This link carries thumb force from a pipette's handle, down the front of its head, to the bar that strips the tips. Datum: the neck's axis, z = 0 at the top of the bar's socket, front toward −y.

- A pusher presses down at z = 90.2, between radius 11 and 15, with up to 35 N. The head swivels, so it may press at any angle.
- Neck: 14.5 mm across. A nut above it starts at z = 94.
- Stroke: 10 mm down; the pusher then stops.
- Head's front wall: outer face y = −10.5, 1.6 thick. Two slots, x = ±2.3 to ±4.1, z = 21.7 to 38.9, widen to ±5.7 up to z = 45.1. Rails stand at x = ±10.9.
- Return spring: 4.4 mm across, at y = −13.3, from a ledge of the head, 4.4 mm wide with its top at z = 17.5, up to z = 49.5.
- Bar: socket 15.3 × 4.8 mm, 8 deep, centred at y = −13.3, with ledges under its ends.
- Steam at 121 °C; 5,000 a year.

The hard case is the pusher at the back of the neck while the link runs down the front. The lever is about 30 mm, so 35 N bends it with 1,050 N mm. I make it a channel, 21.4 mm wide and 6.8 deep, with 1.4 mm walls and two inner ribs. Its section modulus is near 53 mm³, which gives about 20 MPa. Glass-filled PP bears that and moulds in one piece with the collar.

The collar is a full ring, 30 mm across, with a flat face for the pusher at any angle. Its 14.9 mm bore slides on the neck.

Two hooks enter the wide part of the slots, drop into the narrow part and hold the spine to the wall as it slides. The slots leave 0.8 mm beyond the 10 mm stroke, so the thumb's force never lands on the hooks.

At the bottom, the spine's flat end stands on the bar round the socket and carries the force. A tenon 10.4 × 4.8 mm wedges in the socket and keeps the bar from rocking. A snap prong on each side, with a 0.5 mm barb, only keeps the bar on.

The model, in OpenSCAD:

```openscad
// Ejector spine.

$fn = 96;

DRAFT = 0.6;
PLAY = 0.2;  // running fits of mouldings
COUPLING_OD = 21;
NECK_D = 14.5;
HEAD_DEPTH = 21;
WALL = 1.6;
WEB = 1.3;
BAR_WALL = 1.4;
SPINE_W = 21.4;
SPINE_FRONT = 17.5;
RING_D = 30;
RING_H = 6.6;
RING_RIM = 3.7;
RING_BORE = 17.8;
TENON_W = 10.4;
TENON_T = 4.8;
PRONG_X = 7.5;
PRONG_H = 8;
PRONG_T = 1.2;
PRONG_BARB = 0.5;
HOOK_X = 2.4;
HOOK_T = 1.5;
HOOK_LIP = 1.6;
HOOK_H = 6;
SPINE_Z = 52.5;
RING_Z = 139;
HOOK_Z = 85;
POCKET_Z = 102;
SPINE_BACK = HEAD_DEPTH / 2 + PLAY;
TENON_Y = -SPINE_BACK - PLAY - TENON_T / 2;

ring = RING_Z - SPINE_Z;
pocket = POCKET_Z - SPINE_Z;
hook = HOOK_Z - SPINE_Z;
barb = -PRONG_H - 0.1;
inside = SPINE_FRONT - BAR_WALL;
rim = ring + RING_RIM;
top = ring + RING_H;
lip = HEAD_DEPTH / 2 - WALL - PLAY;
eps = 0.01;

// A round solid from its half section, as [diameter, height].
module turned(points) {
    rotate_extrude() polygon([for (p = points) [p[0] / 2, p[1]]]);
}

// The rectangle at z0, which narrows toward z1 by its draft.
module prism(x0, x1, y0, y1, z0, z1) {
    h = abs(z1 - z0);
    w = x1 - x0;
    l = y1 - y0;
    d = 2 * h * tan(DRAFT);
    translate([(x0 + x1) / 2, (y0 + y1) / 2, z0])
        mirror([0, 0, z1 < z0 ? 1 : 0])
            linear_extrude(height = h, scale = [1 - d / w, 1 - d / l])
                square([w, l], center = true);
}

module spine_section(inset = 0, back = SPINE_BACK) {
    x = SPINE_W / 2 - inset;
    front = inset - SPINE_FRONT;
    r = 3.2 - inset;
    hull() {
        offset(r = r) offset(delta = -r)
            polygon([[-x, -back], [0.3 - x, front], [x - 0.3, front], [x, -back]]);
        polygon([[-x, -back], [0, front], [x, -back]]);  // keeps the back corners sharp
    }
}

// A rib on the inside of the front wall, drafted toward the back.
module rib(x0, x1, z0, z1, to = SPINE_BACK) {
    rotate([90, 0, 0]) prism(x0, x1, z0, z1, inside + eps, to);
}

// A rib from tenon to collar, with a hook that slides behind the head's front wall.
module guide() {
    difference() {
        rib(HOOK_X, HOOK_X + HOOK_T + HOOK_LIP, hook, hook + HOOK_H, lip - HOOK_T);
        translate([HOOK_X + HOOK_T, -SPINE_BACK, 0])
            cube([SPINE_W - HOOK_X - HOOK_T, SPINE_BACK - lip, ring]);
    }
    rib(HOOK_X, HOOK_X + WEB, 1, ring + 0.5);
}

module hollow() {
    intersection() {
        linear_extrude(height = ring) spine_section(BAR_WALL, SPINE_BACK - eps);
        rotate([90, 0, 0])
            prism(-SPINE_W, SPINE_W, 3, ring - 0.15, SPINE_BACK - 2 * eps, SPINE_FRONT);
    }
}

module collar() {
    intersection() {
        turned([[NECK_D + 2 * PLAY, ring - 1], [RING_D, ring - 1], [RING_D, rim],
                [COUPLING_OD, rim], [COUPLING_OD - 0.6, top], [RING_BORE, top],
                [RING_BORE - 0.2, ring + 2], [NECK_D + 2 * PLAY, ring + 2]]);
        translate([0, 0, ring]) rotate([DRAFT, 0, 0])
            translate([-RING_D, -RING_D, 0]) cube([2 * RING_D, 2 * RING_D, RING_D]);
    }
}

// A cored tenon wedges in the bar, between two snap prongs.
module tenon() {
    r = 0.5;
    depth = -TENON_Y - SPINE_BACK;
    difference() {
        prism(-TENON_W / 2, TENON_W / 2, TENON_Y - TENON_T / 2, TENON_Y + TENON_T / 2, eps, -PRONG_H);
        rotate([90, 0, 0]) hull()
            for (x = [r - HOOK_X, HOOK_X - r], z = [WALL - PRONG_H + r, -1 - r])
                translate([x, z, SPINE_BACK])
                    cylinder(h = depth, r1 = r, r2 = r - depth * tan(DRAFT));
    }
}

module prong() {
    translate([0, TENON_Y, 0]) rotate([90, 0, 0])
        linear_extrude(height = TENON_T - 2 * PLAY, center = true)
            polygon([[PRONG_X - PRONG_T, eps], [PRONG_X - PRONG_T, barb - 1.8], [PRONG_X - 0.3, barb - 1.8],
                     [PRONG_X + PRONG_BARB, barb - 0.3], [PRONG_X + PRONG_BARB, barb],
                     [PRONG_X, barb], [PRONG_X, eps]]);
}

union() {
    difference() {
        linear_extrude(height = rim) spine_section();
        hollow();
    }
    collar();
    for (side = [0, 1]) mirror([side, 0, 0]) {
        guide();
        prong();
    }
    rib(-3, 3, pocket, pocket + 1.2);  // the spring's seat
    tenon();
}
```
